This deck carries the heavy units of a bench cabinet. Places are x, y in mm, from the cabinet's middle and its front face. It rests on two side rails, inner edges at x ±155, with M4 threads at x ±160.5 and y 85, 250 and 415; side panels stand at x ±167. The frame's posts stand outside x ±160, up to y 57 and from y 443, but for a screw boss on each, which reaches in to x ±156 at y 43 and 457. On it go, by M4 screws, a heatsink (112 x 170 about 87, 330), a transformer with a strong 20 kHz stray field (100 x 168 about -80, 335), a terminal rail (41 and 149, 145), a partition (12 at y 132.5, 277.5 and 422.5) and a supply's plate (-102 at y 94.5 and 235.5), with four M3 heads under it, 77 x 105 about -102, 165. The deck's protective earth lead is screwed down at -8, 454, also with M4. An air hood without a floor (11 and 147, 449.75) leads to a fan at y 469.5. Units are fitted from above and looms tied down. Allow 216 N, the whole product's weight. 500 a year, indoors.

A deck with this many fixing points is cheapest as laser-cut sheet. Steel would heat up beside the transformer: I estimate some ten times the loss of aluminium. So it is 5052, 2.5 mm thick.

The sheet spans 310 mm between the rails, and lips at front and rear, 15 mm high, run along that span. The part of one lip above the deck has 2.5 x 12.5³ / 12 = 407 mm⁴, nearly as much as the whole flat sheet with 380 x 2.5³ / 12 = 495 mm⁴. The rear lip covers only the left part. To its right a flat tongue, 173 mm wide, runs on as the air hood's floor and stops 0.5 mm before the fan. The tongue's right edge is set by the hood's right clinch nut, at x 147. An M4 clinch nut needs about 7 mm, or the edge bulges and the nut holds less. An edge at x 153 would leave it only 6 mm. So the edge lies at x 155, which gives the nut 8 mm and still clears the post's screw boss, at x 156, by 1 mm.

A width of 333 mm leaves 0.5 mm to each side panel. Holes of 5.4 mm take clinch nuts, so every unit is screwed from above. Four 8 mm holes clear the supply's screw heads. Ten pairs of slots leave 7 mm bridges for cable ties.

The model, in CadQuery:

```python
"""Chassis. Its upper face lies on z = 0; x = 0 is the cabinet's middle, and y = 0 lies 250 mm behind its front face."""

import cadquery as cq

WIDTH = 350
DEPTH = 500
MID_Y = DEPTH / 2
RIM, BAND = 29, 28  # depth of the plain end frame and of the ribbed band behind it
BAND_Y = RIM + BAND / 2
END_T = 2.5
END_SET = 3
SIDE_PORT = (14.5, BAND_Y)
RAIL_LONG = 120
RAIL_END = 6
FAN_AT = (79, 85)
FAN_H = 25
STEEL_T, BEND_R = 2, 2
CHASSIS_W, CHASSIS_L, CHASSIS_LIP, CHASSIS_PITCH = 333, 380, 15, 165
CHASSIS_T, CHASSIS_BEND = 2.5, 2.5  # aluminium like the partition, as the transformer's stray field would heat steel
SINK_AT, TRANSFORMER_AT, SUPPLY_48_AT, TERMINAL_RAIL_AT = (87, 330), (-80, 335), (-102, 165), (95, 145)
TONGUE_X, CHASSIS_EARTH = (-18, 155), (-8, 454)  # the rear lip stays flat as the air hood's floor, 8 mm past its right nut
HOOD_GAP = 0.5
HOOD_PITCH = 136
TONGUE_END = DEPTH - END_SET - END_T - FAN_H - HOOD_GAP
SUPPLY_48 = (129, 97, 7)
SUPPLY_48_HOLES = (105, 77)
SUPPLY_EAR, HEAD_HOLE = 12, 8  # the motor supply comes out upwards on its plate
PARTITION_Y = 277.5
PARTITION_SCREWS = (12, 145)
BRIDGE_W, BRIDGE_SLOT = 7, (5, 2)  # two slots leave a bridge for a cable tie, so wide that the wires lie clear of their edges
LOOM_X = 27
LOOM_Y = (90, 200)
MOTOR_FEED_X = -42
BRIDGES_AT = {"terminals": ((86, LOOM_Y[1]), 90), "contactor": ((55, LOOM_Y[1]), 90), "rail rear": ((LOOM_X, 172), 0), "rail front": ((LOOM_X, 118), 0),
              "supply earth": ((70, LOOM_Y[0]), 90), "supplies": ((0, LOOM_Y[0]), 90), "motor supply": ((-50, 80), 90), "main earth": ((72, 212), 90),
              "48 V front": ((MOTOR_FEED_X, 140), 0), "48 V rear": ((MOTOR_FEED_X, 215), 0)}
SINK_L = 200
SINK_HOLES = (112, 170)
CASE_HOLES = (100, 168)
CLINCH_HOLE = {3: 4.2, 4: 5.4}
CLEAR = {3: 3.4, 4: 4.5, 5: 5.5}
SIDES = (-1, 1)


def pair(pitch, at=(0, 0)):
    return [(at[0] + s * pitch / 2, at[1]) for s in SIDES]


def four(pitches, at=(0, 0)):
    return [(at[0] + s * pitches[0] / 2, at[1] + t * pitches[1] / 2) for s in SIDES for t in SIDES]


CHASSIS_SCREWS = [(s * (WIDTH / 2 - SIDE_PORT[0]), MID_Y + k * CHASSIS_PITCH) for s in SIDES for k in (-1, 0, 1)]
PARTITION_FEET = [(PARTITION_SCREWS[0], PARTITION_Y + k * PARTITION_SCREWS[1]) for k in (-1, 0, 1)]
TERMINAL_RAIL_SCREWS = pair(RAIL_LONG - 2 * RAIL_END, TERMINAL_RAIL_AT)
SUPPLY_48_SCREWS = four(SUPPLY_48_HOLES[::-1], SUPPLY_48_AT)
PLATE_SCREWS = [(x, y) for y, x in pair(SUPPLY_48[0] + SUPPLY_EAR, SUPPLY_48_AT[::-1])]
HOOD_L = TONGUE_END - SINK_AT[1] - SINK_L / 2 - HOOD_GAP
HOOD_AT = (FAN_AT[0], TONGUE_END - HOOD_L / 2)
TONGUE_ROOT = MID_Y + CHASSIS_L / 2 - CHASSIS_BEND - 2 * CHASSIS_T
CHASSIS_NUTS = [*PARTITION_FEET, *TERMINAL_RAIL_SCREWS, *four(SINK_HOLES, SINK_AT), *four(CASE_HOLES, TRANSFORMER_AT), *pair(HOOD_PITCH, HOOD_AT), *PLATE_SCREWS, CHASSIS_EARTH]
CHASSIS_HOLES = [(CHASSIS_SCREWS, CLEAR[4]), (SUPPLY_48_SCREWS, HEAD_HOLE), (CHASSIS_NUTS, CLINCH_HOLE[4])]


def tie_slots(at, turn):
    return (
        cq.Workplane("XY", origin=(at[0], at[1] - MID_Y, 0))
        .transformed(rotate=(0, 0, turn))
        .pushPoints(pair(BRIDGE_W + BRIDGE_SLOT[1]))
        .slot2D(*BRIDGE_SLOT, 90)
        .extrude(-CHASSIS_T)
    )


def lip_notch():
    """Ends the rear lip beside the tongue, with a relief for the bend."""
    return cq.Workplane("XY", origin=(TONGUE_X[0] - 2 * STEEL_T, TONGUE_ROOT - MID_Y, -CHASSIS_LIP)).box(
        CHASSIS_W, 2 * CHASSIS_LIP, 2 * CHASSIS_LIP, centered=False
    )


def chassis_tongue():
    return (
        cq.Workplane("XY", origin=(TONGUE_X[0], TONGUE_ROOT - MID_Y, -CHASSIS_T))
        .box(TONGUE_X[1] - TONGUE_X[0], TONGUE_END - TONGUE_ROOT, CHASSIS_T, centered=False)
        .edges("|Z and >Y")
        .fillet(BEND_R)
    )


outer, inner, top = CHASSIS_L / 2, CHASSIS_L / 2 - CHASSIS_T, CHASSIS_LIP - CHASSIS_T
chassis = (
    cq.Workplane("YZ")
    .polyline([(-outer, top), (-outer, -CHASSIS_T), (outer, -CHASSIS_T), (outer, top),
               (inner, top), (inner, 0), (-inner, 0), (-inner, top)])
    .close()
    .extrude(CHASSIS_W / 2, both=True)
)
# inside and outside of the bends
chassis = chassis.edges("|X").edges(">>Z[1]").fillet(CHASSIS_BEND)
chassis = chassis.edges("|X").edges("<Z").fillet(CHASSIS_BEND + CHASSIS_T)

chassis = chassis.cut(lip_notch()).union(chassis_tongue())
for at, turn in BRIDGES_AT.values():
    chassis = chassis.cut(tie_slots(at, turn))
for places, d in CHASSIS_HOLES:
    holes = cq.Workplane("XY").pushPoints([(x, y - MID_Y) for x, y in places]).circle(d / 2).extrude(-CHASSIS_T)
    chassis = chassis.cut(holes)

result = chassis
```
